Design the side wall of the arc chute in a small circuit breaker. One stands at each side of a row of twelve steel plates, and the pair holds the row together as a block that can be handled before it goes into the case.

Take the middle of the row as datum. The plates are 0.8 mm thick at 1.8 mm pitch. Towards each wall every plate has two tabs, 2.5 mm high and 0.8 mm long, centred 4 mm above and below the middle. The outer corners of the tabs are rounded to 0.4 mm. Between the plates' edges and the polyamide case there is 1.0 mm. The pocket in the case is 23.2 mm long and 15.7 mm high.

In a fault of up to 6,000 A, arcs burn between the plates for some milliseconds, with 25 to 30 V from each plate to the next and up to 11 x 30 = 330 V along the row. The wall must keep the plates apart electrically and shield the case from the arcs. Yearly need: 4 million.

This wall has to insulate, grip 24 tabs and face an arc. Vulcanised fibre does all three. It does not melt as a thermoplastic would, and in the heat it gives off gas that helps to cool the arc. It also comes as sheet, so outline and slots can be punched at the rate of 4 million a year.

The sheet is 0.8 mm thick. That equals the length of the tabs, so they end flush, and 0.2 mm stays free towards the case. Their rounded corners lead them into the slots, which grip them over the inner 0.6 mm or so.

The slots are 0.8 mm wide and 2.4 mm high. The tabs are 2.5 mm high, so they press in and the block holds without glue. Webs of 1.0 mm remain between neighbouring slots.

The outline is 23 x 15.5 mm, 0.1 mm clear of the pocket all round. The row itself is 11 x 1.8 + 0.8 = 20.6 mm long, so the fibre covers the case for 1.2 mm beyond each end. The slot pattern is symmetrical, and one part serves both sides.

The part in CadQuery (millimetres):

```python
"""Chute cheek."""

import cadquery as cq

PLATES = 12
PLATE_T = 0.8
PLATE_PITCH = 1.8
PLATE_L = 15.5
CHEEK_T = 0.8
CHEEK_W = 23
TAB_W = 2.5
TAB_PITCH = 8

cheek = (
    cq.Workplane("XY")
    .box(CHEEK_W, PLATE_L, CHEEK_T)
    .edges("|Z")
    .fillet(2)
    .faces(">Z")
    .workplane(origin=(0, 0, 0))
    .rarray(PLATE_PITCH, TAB_PITCH, PLATES, 2)
    .rect(PLATE_T, TAB_W - 0.1)  # tight on the tabs
    .cutThruAll()
)

result = cheek
```
